A small holder for a misting insert, four on each window cleaning robot, so 200,000 a year.

The insert is a stainless disc, 5 mm across and 2 thick, with a 0.3 mm hole; it is glued in and must be fed from behind over its middle 1.6 mm. The holder stands on a flat ABS wall, 1.8 thick, with water behind it at 2 bar, or 3 if the hole blocks. Its spray axis leans 27° from square to that wall, in one set direction that the assembler must not be able to get wrong.

The wall has a seat for it: 5.86 across at the surface, with a flat 2.33 from the middle on the side toward which the spray axis leans, closing in by 29° a side through the wall's thickness. Along the spray axis, no more than 8 mm may stand above the wall. It gets wet, and is wiped and knocked by cloths.

The slant is built into the foot: a round body, 7.6 across and 5 long on its axis, is cut off at 27°, so it leans correctly when it sits flat. A peg 1.2 long stands square to that foot and sits in the wall's seat, with 0.03 all round for glue. Its flat allows one position only.

A peg at 27° to the body would be an undercut in a mould that opens along the spray axis. Tapering it by 29° leaves 2° of draft on its worst side, so a plain two-part mould works, parted along the slanted foot.

The front has a pocket 5.14 across and 2.3 deep. The insert lies 0.3 below the rim, which takes most knocks; a cloth pressed in by a fingertip dips about 0.4 and can still touch it. The bore that feeds it widens from 1.9 at the peg's end to 2.0 at the insert, a little more than its inlet. At 3 bar the water pushes the insert with 0.3 x 19.6 = 6 N, little for the glue. Injection moulded ABS bonds to the ABS wall.

The model, in CadQuery:

```python
"""Nozzle. z is the spray axis; it meets the wall's surface at the origin, and the wall slants by NOZZLE_LEAN."""

from math import cos, radians, sin, sqrt, tan
import cadquery as cq

DRAFT = 1
NOZZLE_LEAN = 27
NOZZLE_D, NOZZLE_L, SWIRL_D = 7.6, 5, 5
PEG_D = 5.8
PEG_FLAT = 2.3
PEG_L = 1.2
PEG_TAPER = 29
NOZZLE_BORE = 1.8
SWIRL_L = 2
SWIRL_SUNK = 0.3
LEAN = radians(NOZZLE_LEAN)
NOZZLE_FOOT = cq.Plane(origin=(0, 0, 0), xDir=(cos(LEAN), 0, sin(LEAN)), normal=(-sin(LEAN), 0, cos(LEAN)))


def flatted(wp, d, flat):
    """A round with a flat toward +x."""
    y = sqrt((d / 2) ** 2 - flat**2)
    return wp.moveTo(flat, -y).threePointArc((-d / 2, 0), (flat, y)).close()


def nozzle_peg():
    """It stands square to the nozzle's slanted foot, and its taper lets the mould open along the spray axis."""
    inset = PEG_L * tan(radians(PEG_TAPER))
    root = flatted(cq.Workplane(NOZZLE_FOOT), PEG_D, PEG_FLAT)
    tip = flatted(root.workplane(offset=-PEG_L), PEG_D - 2 * inset, PEG_FLAT - inset)
    return tip.loft()


r, seat = NOZZLE_D / 2, NOZZLE_L - SWIRL_SUNK - SWIRL_L
below_foot = cq.Workplane(NOZZLE_FOOT).rect(4 * r, 4 * r).extrude(-2 * r)
swirl_bore = cq.Workplane("XY", origin=(0, 0, seat)).circle((SWIRL_D + 0.14) / 2).extrude(NOZZLE_L - seat)
bore_l = seat + r
nozzle_bore = cq.Solid.makeCone(
    NOZZLE_BORE / 2, NOZZLE_BORE / 2 + bore_l * tan(radians(DRAFT)), bore_l, pnt=cq.Vector(0, 0, -r)
)

nozzle = (
    cq.Workplane("XZ")
    .polyline([(0, -r), (r + 0.05, -r), (r - 0.1, NOZZLE_L - 0.3), (r - 0.4, NOZZLE_L), (0, NOZZLE_L)])
    .close()
    .revolve(360, (0, 0, 0), (0, 1, 0))
    .cut(below_foot)
    .union(nozzle_peg())
    .cut(swirl_bore)
    .cut(cq.Workplane(obj=nozzle_bore))
)

result = nozzle
```
